We need a brace for the coupler plates on the head of an excavator grapple. Each coupler plate is 20 mm thick and stands square on a 12 mm head plate, both of structural steel, with a continuous fillet weld in the corner. Two braces support each plate on its inner side.

Take the corner as datum. The coupler plate has a window whose lower edge is 38 mm up, and it must stay open. A round oil union begins 45 mm in from the plate.

The worst side load is the whole 500 kg payload, 4.9 kN, pushing one coupler plate sideways 144 mm above the head plate. The place is muddy and gets pressure-washed. We build 120 grapples a year, so 480 braces.

The side load gives 4.9 kN × 144 mm = 706 N m at the foot of one coupler plate. A flat triangular plate in the corner is the least metal that stiffens it. It is laser cut from 10 mm S355, which welds to both neighbours without preheating.

It runs 40 mm along the head plate, 5 mm short of the union, and stands 33 mm high, which leaves 5 mm under the window for the weld. The inner corner is cut off by 6 mm so that the brace passes over the weld already there. That leaves 34 mm of foot and 27 mm of upright edge. If the pair took the whole moment without help from the coupler plate's own weld, bending would be 706 N m / (2 × 1927 mm³) = 183 MPa at the foot. The shorter upright edge is the weaker: 706 N m / (2 × 1215 mm³) = 291 MPa, about four fifths of yield.

The toe ends 6 mm high instead of in a feather edge, so the weld has metal to run round. The upper corner is rounded to 10 mm.

The part in CadQuery (millimetres):

```python
"""Gusset."""

import math
import cadquery as cq

GUSSET_T, GUSSET_L, GUSSET_H, GUSSET_SNIPE = 10, 40, 33, 6
NOSE_X, NOSE_R = 12, 10


def polar(radius, angle, about=(0, 0)):
    return about[0] + radius * math.cos(math.radians(angle)), about[1] + radius * math.sin(math.radians(angle))


# The sloping edge runs from the toe at (GUSSET_L, GUSSET_SNIPE) tangent to the nose
nose = (NOSE_X, GUSSET_H - NOSE_R)
dx, dy = nose[0] - GUSSET_L, nose[1] - GUSSET_SNIPE
normal = math.degrees(math.atan2(dy, dx) - math.acos(-NOSE_R / math.hypot(dx, dy)))

gusset = (
    cq.Workplane("XY")
    .moveTo(GUSSET_SNIPE, 0)
    .lineTo(GUSSET_L, 0)
    .lineTo(GUSSET_L, GUSSET_SNIPE)
    .lineTo(*polar(NOSE_R, normal, nose))
    .threePointArc(polar(NOSE_R, (normal + 90) / 2, nose), (NOSE_X, GUSSET_H))
    .lineTo(0, GUSSET_H)
    .lineTo(0, GUSSET_SNIPE)
    .close()
    .extrude(GUSSET_T)
)

result = gusset
```
